Spray liquid leaves a drone's 10 litre tank through this cap, which also unscrews so that the tank can be drained and rinsed. It hangs under the tank on a neck with a 50 x 3 mm outside thread, 11 mm long from the rim; a shoulder follows 16 mm from the rim, and between thread and shoulder the neck is relieved to 46 mm diameter. A rubber ring, 50.4 mm outside, 6 mm wide and 2.4 mm thick, seals on the rim and should be squeezed to 2 mm.

A bought elbow with a G1/4 thread, 7 mm long, and its own O-ring screws into the middle from below and leads to the pump, which sucks. Hands will be wet and gloved. Pesticides and fertiliser stay in contact with it all season. We build 300 aircraft a year.

PP resists the chemicals and moulds cheaply. An unscrewing core for the thread would not pay at 300 a year, so the cap is moulded with stock inside and the 50 x 3 mm thread is cut on the lathe.

The skirt is 15 mm deep from the gasket's seat. With the gasket squeezed to 2 mm, its edge ends 13 mm from the neck's rim, 3 mm short of the shoulder, so the gasket always closes first. The floor inside the gasket's ring is recessed by 0.4 mm, which leaves a raised land for the rubber.

Walls are about 2.5 mm, the recessed floor is 2.1 mm, and sixteen ribs round the outside give a wet glove its grip. In the middle a boss gives the G1/4 port 8.6 mm of depth for the elbow's 7 mm thread, with about 4 mm of wall round it. The port is cored small and then tapped.

The model, in build123d:

```python
"""Outlet cap, drawn upside down: +z points away from the tank, which is down in use."""

import math
from collections import namedtuple
from build123d import *

Z = Vector(0, 0, 1)
UP = (Align.CENTER, Align.CENTER, Align.MIN)
G14_D, G14_PITCH = 13.16, 1.337  # G1/4 port
PITCH = {2.5: 0.45, 3: 0.5, 4: 0.7, 5: 0.8, 10: 1, 14: 1, G14_D: G14_PITCH}  # M10 and M14 are fine threads
Bore = namedtuple("Bore", "at way d depth kind", defaults=["drilled"])  # drilled, reamed, tapped (through) or blind (tapped)
SUMP_D = 50
NECK_LAND = 6
CAP_WALL, CAP_DEPTH, CAP_DRAFT, CAP_RIBS, GASKET_T, VENT_HOLE = 2.5, 15, 0.7, 16, 2, 6
OUTLET_BOSS = 9
PORT_TOP = GASKET_T + OUTLET_BOSS


def polar(r, degrees):
    return r * math.cos(math.radians(degrees)), r * math.sin(math.radians(degrees))


def outline(points, plane=Plane.XY):
    """A closed sketch through (u, v) or (u, v, corner radius)."""
    with BuildSketch(plane) as sketch:
        with BuildLine():
            Polyline([p[:2] for p in points], close=True)
        make_face()
        for u, v, radius in (p for p in points if len(p) == 3):
            fillet(sketch.vertices().sort_by_distance((u, v, 0))[0], radius)
    return sketch.sketch


def turned(points, mode=Mode.ADD):
    """Revolves a half section of (radius, z) about z."""
    revolve(outline(points, Plane.XZ), Axis.Z, mode=mode)


def rod(at, way, d, length, mode=Mode.ADD):
    with Locations(Plane(origin=at, z_dir=way).location):
        Cylinder(d / 2, length, align=UP, mode=mode)


def cone(at, way, d0, d1, length, mode=Mode.ADD):
    with Locations(Plane(origin=at, z_dir=way).location):
        Cone(d0 / 2, d1 / 2, length, align=UP, mode=mode)


def boss(at, way, d, length, draft, mode=Mode.ADD):
    cone(at, way, d, d - 2 * length * math.tan(math.radians(draft)), length, mode)


def hole(at, way, d, depth):
    rod(at, way, d, depth, Mode.SUBTRACT)


def drill(bores):
    cuts = [(bore, bore.d, bore.depth) for bore in bores]
    cuts += [(bore, bore.d - PITCH[bore.d], bore.depth + 3 * PITCH[bore.d]) for bore in bores if bore.kind == "blind"]
    if cuts:
        add([Solid.make_cylinder(d / 2, depth, Plane(origin=bore.at, z_dir=bore.way)) for bore, d, depth in cuts], mode=Mode.SUBTRACT)


def drilled(blank, bores):
    with BuildPart() as piece:
        add(blank)
        drill(bores)
    return piece.part


THREAD_DEPTH = 2
CAP_TOP = GASKET_T + CAP_WALL
CAP_RIM = GASKET_T - CAP_DEPTH


def cap_skin(d, port):
    """A screw cap's outside with its grip ribs; the neck's end lies at z = 0."""
    with BuildPart() as skin:
        turned([(0, CAP_RIM), (d / 2 + CAP_WALL + 0.3, CAP_RIM), (d / 2 + CAP_WALL - 0.2, CAP_TOP, 2), (0, CAP_TOP)])
        for k in range(CAP_RIBS):
            boss((*polar(d / 2 + CAP_WALL - 0.6, 360 / CAP_RIBS * (k + 0.5)), CAP_RIM), Z, 4.5, CAP_DEPTH, 1.5)
        if port:
            boss((0, 0, CAP_TOP), Z, G14_D + 8, PORT_TOP - CAP_TOP, 2)
    return skin.part


def cap_moulding(d, port):
    """As it leaves the mould, with stock for its threads."""
    skin = cap_skin(d, port)
    with BuildPart() as piece:
        add(skin)
        boss((0, 0, GASKET_T), -Z, d - 2 * THREAD_DEPTH, CAP_DEPTH, -CAP_DRAFT, Mode.SUBTRACT)
        hole((0, 0, 0), Z, d - 2 * NECK_LAND, GASKET_T + 0.4)  # leaves a raised land for the gasket
        if port:
            boss((0, 0, PORT_TOP), -Z, G14_D - 2, OUTLET_BOSS, -CAP_DRAFT, Mode.SUBTRACT)
        else:
            hole((0, 0, 0), Z, VENT_HOLE, CAP_TOP)
    return piece.part


OUTLET_PORT = Bore((0, 0, PORT_TOP), -Z, G14_D, OUTLET_BOSS, "tapped")
d = SUMP_D
port = True

result = drilled(cap_moulding(d, port), [Bore((0, 0, CAP_RIM), Z, d, CAP_DEPTH)] + [OUTLET_PORT] * port)
```
